Design the hold-down for a 4.8 kg battery pack in a warehouse vehicle. The pack must stay put even if the vehicle is turned over for repair.

- Datum: the face on which the hold-down stands, at the pack's centre.
- Tray: this face is the floor of a 1.5 mm sheet tray, which lies on the vehicle's floor. Its two lips run along the pack, 81 mm apart and 23.5 mm high, and stop it sideways.
- Pack: 280 mm long, 80 wide, 160 high. Foam pads, 3 mm thick and 36 × 40, lie under and over it, 116 mm to each side of its middle. They should be squeezed by about 30 per cent.
- M5 threads in the floor: 156 mm to each side of the centre.
- The lid closes 183 mm above the datum.
- The pack is changed from above with one tool.
- Yearly need: 100.

Turned over, the pack hangs with 47 N on the hold-down. A single strap across it carries this: 40 mm wide, 3 mm 5052-H32, laser-cut and bent four times into a hat shape.

The height sets the squeeze. Inside it is 164.2 mm: the 160 mm pack plus 2.1 mm for each layer of foam, which is 3 mm less 30 per cent. Screwing the feet down flat sets that height every time, with no torque to judge. But 1.5 mm sheet is too limp to keep it: foam that bears the pack pushes back with at least 23.5 N a pad, and this lifts such a strap there by about 0.6 mm, a third of the 1.8 mm by which the two layers should be squeezed. So the strap is of 3 mm sheet, with a 3 mm inside bend radius; it gives an eighth as much, under 0.1 mm. The legs stand 281 mm apart and stop the pack lengthwise with 0.5 mm at each end; the tray's lips stop it sideways.

The pads press near the legs, so bending stays low: 23.5 N at 24.5 mm is 0.58 Nm, or 10 MPa in 3 mm sheet, on top of the foam's own push. Feet of 26 mm have a 5.5 mm hole each for the M5 screws, clear of the bend, and two screws free the pack.

The model, in FreeCAD:

```python
"""Battery strap."""

import FreeCAD as App
import Part
from FreeCAD import Vector

BOTH = (-1, 1)
STRAP_T, STRAP_R = 3, 3  # sheet stiff enough to keep the foam squeezed, and its inside bend radius
SEAM = 0.5
CLEAR = {3: 3.4, 4: 4.5, 5: 5.5, 6: 6.6, 8: 9}
BATTERY = (80, 280, 160)
STRAP_W = 40
STRAP_FOOT = 26
STRAP_SCREW_Y = 156
PAD_GAP = 2.1


def edges_at(shape, spots):
    """Edges across the strap that run through the (y, z) spots."""
    centres = [Vector(0, y, z) for y, z in spots]
    return [e for e in shape.Edges if any(e.CenterOfMass.distanceToPoint(c) < 1e-4 for c in centres)]


half, top = BATTERY[1] / 2 + SEAM, BATTERY[2] + 2 * PAD_GAP
end, wall = half + STRAP_FOOT, half + STRAP_T

# Section of the bent sheet, with sharp corners
path = [(-end, 0), (-half, 0), (-half, top), (half, top), (half, 0), (end, 0)]
others = [(-end, STRAP_T), (-wall, STRAP_T), (-wall, top + STRAP_T),
          (wall, top + STRAP_T), (wall, STRAP_T), (end, STRAP_T)]
points = [Vector(-STRAP_W / 2, y, z) for y, z in path + others[::-1]]
section = Part.Face(Part.makePolygon(points + points[:1]))
strap = section.extrude(Vector(STRAP_W, 0, 0))

# Bends: the feet turn up into the walls, the walls turn over the top
inner = [others[1], path[2], path[3], others[4]]
outer = [path[1], others[2], others[3], path[4]]
strap = strap.makeFillet(STRAP_R, edges_at(strap, inner))
strap = strap.makeFillet(STRAP_R + STRAP_T, edges_at(strap, outer))

# Screw holes through the feet
holes = [Part.makeCylinder(CLEAR[5] / 2, STRAP_T + 2, Vector(0, s * STRAP_SCREW_Y, -1)) for s in BOTH]
strap = strap.cut(holes)

result = strap
Part.show(result)
```
